Inside a marking station's hand-cranked lift column, a bronze nut on a vertical screw must move a slide plate outside. Measure from the screw's axis and the nut's middle. The nut's body is 22 mm across and 28 long; its 42 mm flange, with four holes on a 32 mm circle, lies 15 mm below the middle. The column leaves 51 mm of width and reaches from 30 mm behind the axis to 28 in front. There a wall 7 mm thick has a slot 22 mm wide, and the slide plate's inner face lies at 51 mm. Upward travel ends when this part, 15 mm above the middle, meets a bearing housing. The normal load is 150 N. If someone forces the wheel against a stop it reaches about 4 kN, and at the lower stop all of that passes to the plate. Sixty a year.

The nut must stay square to the screw while the load leaves sideways through a slot. One milled piece of 6061-T6 does both: a 44 mm square body, 30 mm high, with a neck 20 mm wide that reaches the plate at 51 mm. The neck has 1 mm each side in the slot, and the body 3.5 mm in the column.

The seat is bored 22.05 mm right through, with a lead-in at the bottom. The flange then bears upward on the block, so the weight never hangs on the four M4 screws; at the lower stop they take 1 kN each.

At the lower stop 4 kN acts 51 mm from the neck's face, which makes 204 N·m. Across the neck's two M6 threads that is about 73 MPa, well below yield. The screws themselves are the weak point: 15 mm apart in a face 30 mm high, the upper one sees about 8 kN. With its 2 kN share of the shear that is about 440 MPa on the 20.1 mm² of an M6. A stainless A2-70 screw yields at 450 MPa, so both must be steel of class 8.8, which yields at 640. The threads are 17 mm deep to suit. Radii of 5.5 mm ease the corners where neck meets body.

The model, in CadQuery:

```python
"""Nut block. Its neck reaches through the column's slot to the carriage plate."""

import cadquery as cq

PITCH = {3: 0.5, 4: 0.7, 5: 0.8, 6: 1, 8: 1.25}
CORE = {3: 2.5, 4: 3.3, 5: 4.2, 6: 5, 8: 6.8}
LEAD_IN = 0.5
DECK = 35
DECK_SLOT = 22
GUIDE_BLOCK_H = 16
HOUSING = 46
NUT_D = 22
NUT_CIRCLE = 32
NUT_BLOCK_H = 30
NECK_SCREW = 7.5
CARRIAGE_X = DECK + GUIDE_BLOCK_H


def tapped(m, depth, points):
    """Blind threads, drilled three pitches deeper."""
    thread = points.circle(m / 2).extrude(-depth)
    core = points.circle(CORE[m] / 2).extrude(-(depth + 3 * PITCH[m]))
    return thread.union(core)


top, body, neck = NUT_BLOCK_H / 2, HOUSING / 2 - 1, DECK_SLOT / 2 - 1
underside = cq.Workplane(cq.Plane(origin=(0, 0, -top), xDir=(1, 0, 0), normal=(0, 0, -1)))
neck_end = cq.Workplane("YZ", origin=(CARRIAGE_X, 0, 0))

carrier = (
    cq.Workplane("XY")
    .box(2 * body, 2 * body, NUT_BLOCK_H)
    .union(cq.Workplane("XY").box(CARRIAGE_X, 2 * neck, NUT_BLOCK_H, centered=(False, True, True)))
    .edges("|Z and (not >X)")
    .fillet(5.5)
    .faces("<Z")
    .workplane(origin=(0, 0, -top))
    .hole(NUT_D + 0.05)
    .faces("<Z")
    .edges(cq.selectors.RadiusNthSelector(-1))
    .chamfer(LEAD_IN)
    .cut(tapped(4, 12, underside.polarArray(NUT_CIRCLE / 2, 45, 360, 4)))
    .cut(tapped(6, 17, neck_end.pushPoints([(0, -NECK_SCREW), (0, NECK_SCREW)])))
)

result = carrier
```
